The left cover of a bench instrument is a 1.5 mm steel sheet, about 450 deep and 560 high, with bottle racks hung on its outside. Please stiffen it from within. One rack puts 40 N on it at about 70 mm from the sheet, near its top edge; the other puts 20 N at about 68 mm, at mid height.

Datum: x inward from the cover's outer face, y back from the front panel, z up from the bench. The cover has 3.4 mm holes for you at (y, z) = (105, 272), (105, 519), (270, 519) and (435, 519). A nut 7.9 mm across stands 2 mm off its inner face at (108.5, 352); more stand at z 556. The cover's own flanges lie in front of y 4 and behind y 447. A partition begins at x 30. Dry air inside. We build 60 a year.

Two strips along the line of holes, one upright and one level, stiffen the sheet where the racks pull. A flat strip 24 × 1.5 mm has a second moment of only 7 mm⁴. With a 12 mm lip bent up along its edge it has about 550, so both arms are angles.

The piece is 1.5 mm DC01 steel, laser-cut, bent and zinc-plated. The upright arm runs from z 260 to 525, the level one from y 99 to 442.5 with its top at z 531, below the upper row of nuts. Each lip stops 6 mm short of the corner, clear of the other bend. The lips reach x 13.5, well short of the partition.

Four 4.2 mm holes take M3 clinch nuts, so the screws go in from outside and nobody has to hold a nut. A 10 mm hole clears the cover's own nut.

CAD program (FreeCAD, mm):

```python
"""Flank brace. Stiffens the left cover behind its racks."""

import math
import FreeCAD as App
import Part
from FreeCAD import Vector

RIGHT = Vector(1, 0, 0)
BACK = Vector(0, 1, 0)
UP = Vector(0, 0, 1)
DEPTH = 450
SKIN = 1.5  # sheet of the covers
FLANGE = 24
INSET = 6  # flanges end this far from a corner, clear of the next bend
LEFT_SCREWS_Y, LEFT_SCREWS_Z = (105, 270, 435), (47, 272, 519)
BRACE_SCREWS = [(LEFT_SCREWS_Y[0], LEFT_SCREWS_Z[1])] + [(y, LEFT_SCREWS_Z[2]) for y in LEFT_SCREWS_Y]
CLINCH_NUTS = {3: (6.3, 1.5, 4.2), 4: (7.9, 2, 5.4), 6: (11, 4, 8.7)}  # across, high, shank

LOWER_Z = 366  # of its bend, on the left flank
LOWER_LEG = 46
LOWER_SCREWS = [108.5, 251, 393.5]
LOWER_SCREWS_UP = 32  # from the leg's end

BRACE_LIP = 12


def strip(corner, web, t):
    """The edge-on sketch of a bent strip; the corner is on the face that is outside at the bend."""

    def at(a, b):
        return corner + RIGHT * a + web * b

    inner, outer = t, 2 * t  # radii of the bend
    mid_inner = outer - inner * math.sqrt(0.5)
    mid_outer = outer - outer * math.sqrt(0.5)
    edges = [
        Part.LineSegment(at(BRACE_LIP, 0), at(outer, 0)),
        Part.Arc(at(outer, 0), at(mid_outer, mid_outer), at(0, outer)),
        Part.LineSegment(at(0, outer), at(0, FLANGE)),
        Part.LineSegment(at(0, FLANGE), at(t, FLANGE)),
        Part.LineSegment(at(t, FLANGE), at(t, outer)),
        Part.Arc(at(t, outer), at(mid_inner, mid_inner), at(outer, t)),
        Part.LineSegment(at(outer, t), at(BRACE_LIP, t)),
        Part.LineSegment(at(BRACE_LIP, t), at(BRACE_LIP, 0)),
    ]
    return Part.Face(Part.Wire([e.toShape() for e in edges]))


def fold(corner, web, along, length, t):
    return strip(corner, web, t).extrude(along * length)


def drill(d, spots):
    """Cylinders that cut the holes through the sheet."""
    return [Part.makeCylinder(d / 2, SKIN, Vector(SKIN, y, z), RIGHT) for y, z in spots]


BRACE_HOLES = [
    *drill(CLINCH_NUTS[3][2], BRACE_SCREWS),
    *drill(10, [(LOWER_SCREWS[0], LOWER_Z - LOWER_LEG + LOWER_SCREWS_UP)]),  # clears a clinch nut of the cover
]

y0, y1 = LEFT_SCREWS_Y[0] - FLANGE / 2, DEPTH - SKIN - INSET
z0, z1 = LEFT_SCREWS_Z[1] - FLANGE / 2, LEFT_SCREWS_Z[2] + FLANGE / 2
upright = fold(Vector(SKIN, y0, z0), BACK, UP, z1 - z0 - INSET, SKIN)
rail = fold(Vector(SKIN, y0 + INSET, z1), UP * -1, BACK, y1 - y0 - INSET, SKIN)
brace = upright.fuse(rail).removeSplitter()
brace = brace.cut(BRACE_HOLES)

result = brace
Part.show(result)
```
